Each side of a drone's wing carries a boom with a lift motor at both ends. We need the boom's main member: two per aircraft, 60 a year.

Positions run along it from its middle, aft positive.
- Motor axes at ±485. Each motor pulls up with 171 N at most. Its mount has a shoulder at ±410 and a plug that reaches 45 mm into the member's end. The plug is bonded in, and one M4 screw from above, at ±390, secures it.
- Two saddles hold it to the wing from above, at -47 and +31. An M6 bolt in a 10 mm spacer passes vertically through each.
- Two 8 mm power leads, one behind the other, enter from above at -78 and run inside to the motors.
- A colleague bonds in a reinforcing sleeve of the same metal from -120 to +45.

Saddles, mounts and sleeve will be made to suit your section. It works outdoors, in rain; a fairing between it and the wing covers the saddles and the place where the leads enter.

The member is a beam that also houses cables, so I choose a round tube: 7075-T6, 36 mm outside with a 1 mm wall, sawn to 820 mm and painted. It ends at ±410, where the motor mounts begin.

Just behind the sleeve the rear motor's 171 N acts on 440 mm. That is 75 N m and 80 MPa, against a yield near 500.

The leads need an opening in the top, where bending stress is highest. It is a slot of 34 x 14 mm laid along the tube. Laid across, it would cut away nearly the whole top. With the sleeve inside, the stress beside the slot is about 60 MPa before the local rise at its edge. Rubber edging 0.8 mm thick must line the slot, or the bare wall would chafe through the leads' insulation.

The saddle holes are 10.2 mm, right through, so the spacers pass and the bolts can't crush the tube. The 4.5 mm holes for the mounts go through the top wall only.

The part in CadQuery (millimetres):

```python
"""Boom tube. It lies along y, aft positive, with its middle at the origin and z up.
BOLT_YS, RISER_Y and ROTOR_YS count from the wing's leading edge, 105 mm ahead of that middle."""

import cadquery as cq

SIDES = (1, -1)  # aft end, front end
BOLT_YS = (58, 136)
RISER_Y = 27
BOOM_DROP = (34, 14)
BOOM_D = 36
BOOM_WALL = 1
ROTOR_YS = (-380, 590)
BOOM_Y, TUBE_END = sum(ROTOR_YS) / 2, 75  # the tube ends this far short of each motor
BOOM_LENGTH = ROTOR_YS[1] - ROTOR_YS[0] - 2 * TUBE_END
SLEEVE_D = 10
MOUNT_SCREW_Y = -95


def boom_holes():
    ends = [(0, way * (BOOM_LENGTH / 2 + TUBE_END + MOUNT_SCREW_Y)) for way in SIDES]
    bolts = [(0, y - BOOM_Y) for y in BOLT_YS]
    top = cq.Workplane("XY", origin=(0, 0, BOOM_D / 2))
    sleeves = top.pushPoints(bolts).circle((SLEEVE_D + 0.2) / 2).extrude(-(BOOM_D + 4))
    screws = top.pushPoints(ends).circle(4.5 / 2).extrude(-BOOM_D / 2)
    return sleeves.add(screws).combine()


def boom_slot():
    """The cable slot lies along the tube, so that it takes little of the section and raises the stress little."""
    return cq.Workplane("XY").center(0, RISER_Y - BOOM_Y).slot2D(*BOOM_DROP, angle=90).extrude(BOOM_D)


d = BOOM_D
wall = BOOM_WALL

tube = (
    cq.Workplane("XZ")
    .circle(d / 2)
    .circle(d / 2 - wall)
    .extrude(BOOM_LENGTH / 2, both=True)
    .cut(boom_holes())
    .cut(boom_slot())
)

result = tube
```
